Each drawing arm of our toy needs a piece that carries its motor's turning to the arm; two per toy, 200,000 a year.

Measure upward from the motor's face. The motor has a boss 1.5 high, and its shaft is 5 across and 10 long, with flats 3 apart over the last 6. A fixed deck ends at 2. The arm's hub sits from 3.2 to 10.6. Its hole is 8.55 across with flats 7.15 apart, parallel to the motor's, and narrows upward at 0.5° a side. Above it an ABS bearing runs from 11.1 to 20.1, its bore 7.16 at the bottom and 7.0 at the top, greased.

A sensor overhead reads a disc magnet, 5 across and 2 thick, whose top belongs at 20.6. Torque is 45 mN m at stall, and a child pushing the arm adds 50 N sideways at the bearing. Any slack at either joint shows up in the drawing.

Slack is the real problem, and moulded flats alone don't remove it. So both flatted joints get small crush ribs, 0.07 mm proud: four inside the motor's seat and four on the outer flats over the first 3 mm of the hub. They deform when pressed on and take up the scatter.

I mould it in nylon, which is tough enough for the thin sections and runs well in greased ABS. A flange of 10.4 mm, from 2.3 to 3.2, carries the hub and stays 0.3 mm off the deck. The journal tapers from 6.97 mm at the bottom of the bearing to 6.8 mm at the top, parallel to the bore, with about 0.2 mm of play.

On top a 5.1 mm pocket takes the magnet, with 0.85 mm of wall round it. Between seat and pocket a 2.6 mm hole keeps the core from being a thick lump, and a 1.4 mm web stays under the magnet.

CAD program (CadQuery, mm):

```python
"""Drive shaft, drawn in heights over the table: the motor's face lies at DECK_Z, 41.4."""

import math
import cadquery as cq

SILL_Z = 43.4
DRAFT = 0.6
ARM_Z = 46.8
STUB_T = 4.4
STUB_HUB_TOP = 52
MOTOR_SHAFT_D = 5
MOTOR_SHAFT_L = 10
MOTOR_FLATS = 3
MOTOR_FLATS_L = 6
DECK_T = 2
DECK_Z = SILL_Z - DECK_T
SHAFT_D, SHAFT_KEY_D, SHAFT_FLATS, SHAFT_FLANGE_D, SHAFT_Z, SHAFT_TOP = 7, 8.6, 7.2, 10.4, SILL_Z + 0.3, 62
CRUSH_RIB_D, CRUSH = 0.6, 0.07  # ribs on the flats of a tight seat, and how far they stand out
MAGNET_D, MAGNET_T = 5, 2


def peg(d, start, end, draft=DRAFT):
    """A round boss or hole along z: d across at start, and wider by the draft toward end."""
    length = abs(end - start)
    far = d / 2 + length * math.tan(math.radians(draft))
    way = cq.Vector(0, 0, math.copysign(1, end - start))
    return cq.Workplane(obj=cq.Solid.makeCone(d / 2, far, length, cq.Vector(0, 0, start), way))


def flatted(d, flats, z):
    """A circle with two flats, which lie along x, drawn at the height z."""
    x, y = math.sqrt(d**2 - flats**2) / 2, flats / 2
    return (
        cq.Workplane("XY", origin=(0, 0, z))
        .moveTo(-x, -y)
        .lineTo(x, -y)
        .threePointArc((d / 2, 0), (x, y))
        .lineTo(-x, y)
        .threePointArc((-d / 2, 0), (-x, -y))
        .close()
    )


def crush_ribs(y, pitch, start, end):
    """Four ribs along z, about the lines at plus and minus y."""
    return (
        cq.Workplane("XY", origin=(0, 0, start))
        .rarray(pitch, 2 * y, 2, 2)
        .circle(CRUSH_RIB_D / 2)
        .extrude(end - start)
    )


def shaft_seat(start, face, end):
    """The bore for a geared stepper's shaft, whose motor face lies at the height face: round, then tight on the flats."""
    shoulder = face + MOTOR_SHAFT_L - MOTOR_FLATS_L
    d, flats = MOTOR_SHAFT_D + 0.04, MOTOR_FLATS - 0.06
    lead_in = cq.Solid.makeCone(d / 2 + 0.3, d / 2, 0.3, cq.Vector(0, 0, start), cq.Vector(0, 0, 1))
    return (
        cq.Workplane("XY", origin=(0, 0, start))
        .circle(d / 2)
        .extrude(shoulder - start)
        .union(cq.Workplane(obj=lead_in))
        .union(flatted(d, flats, shoulder).extrude(end - shoulder))
        .cut(crush_ribs((flats + CRUSH_RIB_D) / 2 - CRUSH, 2.4, shoulder, end))
    )


stub_z, seat_top = ARM_Z - STUB_T / 2, DECK_Z + MOTOR_SHAFT_L + 0.4
magnet = cq.Workplane("XY", origin=(0, 0, SHAFT_TOP - MAGNET_T)).circle((MAGNET_D + 0.1) / 2).extrude(MAGNET_T)

result = (
    cq.Workplane("XY", origin=(0, 0, SHAFT_Z))
    .circle(SHAFT_FLANGE_D / 2)
    .extrude(stub_z - SHAFT_Z)
    .union(flatted(SHAFT_KEY_D, SHAFT_FLATS, stub_z).extrude(STUB_HUB_TOP - 0.2 - stub_z, taper=0.5))
    .union(crush_ribs((SHAFT_FLATS - CRUSH_RIB_D) / 2 + CRUSH, 3, stub_z, stub_z + 3))
    .union(peg(SHAFT_D - 0.2, SHAFT_TOP, stub_z, 0.5))
    .faces(">Z")
    .edges()
    .chamfer(0.2)
    .cut(shaft_seat(SHAFT_Z, DECK_Z, seat_top))
    .cut(peg(2.6, SHAFT_TOP - MAGNET_T - 1.4, seat_top))
    .cut(magnet)
)
```
